- Carries a toy drill on the front of a gearbox. Children plug the drill in and pull it out.
- Datum: the front end of the drive shaft, forward positive. The shaft is plain round steel, 1.7 mm.
- Bearing rib behind: from −1.45 to −0.15 mm, with a bore of 4.4 mm.
- Front wall of the housing: from +1.4 to +2.7 mm, with an opening of 6.2 mm. The chamber between rib and wall is 11.8 mm wide. Rib and wall are split lengthwise, so the piece is laid in from the side.
- Drill shank: a tapered hexagon, 3.2 mm across flats at its root, one degree a side, 6 mm long.
- It must take the push and pull on the drill, and 5 mN m at up to 140 rpm.
- Yearly number: 200,000.

Pushing and pulling the drill must not shift the shaft, so the piece has a flange, 10 mm across and 1.2 thick, caught between rib and wall. It has 0.15 mm of room behind and 0.2 in front.

Behind the flange, a hub of 4.2 mm runs in the rib's bore and grips the shaft over 5.6 mm. Its bore is a hexagon of 1.65 mm across flats, so six lines press on the 1.7 mm steel. In front, a 6 mm nose passes the wall and stands out 6.0 mm.

The drill's socket is 6.2 mm deep and tapers like the shank. It leaves about 1 mm of wall at the corners and 2.5 mm of solid plastic before the shaft.

ABS is tough enough for the plugging, and speed and load are low. Injection moulding suits the shape: it parts at the flange, and hub and nose each taper away from there.

The model, in CadQuery:

```python
"""Drill coupling. Z runs forward from the rear face of the flange."""

import math
import cadquery as cq

LEAN, CORE_LEAN = math.tan(math.radians(1)), math.tan(math.radians(0.6))  # draft on walls, and on bosses, ribs and bores
PRESS = 0.05
LEAD_IN = 0.3
SHAFT_D = 1.7
SHAFT_L = 19
DRILL_PINION_X = -18.6
COUPLING_D, COUPLING_HUB_D, COUPLING_FLANGE_D = 6.0, 4.2, 10
COUPLING_X = (-32, -37.6, -38.8, -46.3)  # hub end, both faces of the flange, nose
COUPLING_AF, COUPLING_DEPTH = 3.2, 6.2  # socket of the drill


def across_corners(across_flats):
    return 2 * across_flats / math.sqrt(3)


def lead_in(d, at, size=LEAD_IN):
    """The chamfer at the mouth of a bore that runs up from at."""
    radius, length = d / 2 + size, size + 0.1
    return cq.Workplane(obj=cq.Solid.makeCone(radius, radius - length, length, cq.Vector(0, 0, at)))


hub, _, flange, nose = (COUPLING_X[1] - x for x in COUPLING_X)
shaft_end = COUPLING_X[1] - DRILL_PINION_X + SHAFT_L

socket = (
    cq.Workplane("XY", origin=(0, 0, nose))
    .polygon(6, across_corners(COUPLING_AF))
    .workplane(offset=-COUPLING_DEPTH)
    .polygon(6, across_corners(COUPLING_AF - 2 * LEAN * COUPLING_DEPTH))
    .loft(ruled=True)
)
bore = (
    cq.Workplane("XY", origin=(0, 0, hub))
    .polygon(6, across_corners(SHAFT_D - PRESS))
    .extrude(shaft_end - hub)
)

coupling = (
    cq.Workplane("XZ")  # hub, flange and nose
    .polyline([
        (0, hub),
        (COUPLING_HUB_D / 2 + CORE_LEAN * hub, hub),
        (COUPLING_HUB_D / 2, 0),
        (COUPLING_FLANGE_D / 2, 0),
        (COUPLING_FLANGE_D / 2, flange),
        (COUPLING_D / 2, flange),
        (COUPLING_D / 2 - CORE_LEAN * (nose - flange), nose),
        (0, nose),
    ])
    .close()
    .revolve(360, (0, 0, 0), (0, 1, 0))
    .faces(">Z")
    .edges()
    .chamfer(LEAD_IN)
    .cut(socket)
    .cut(bore)
    .cut(lead_in(SHAFT_D + 0.05, hub))
)

result = coupling
```
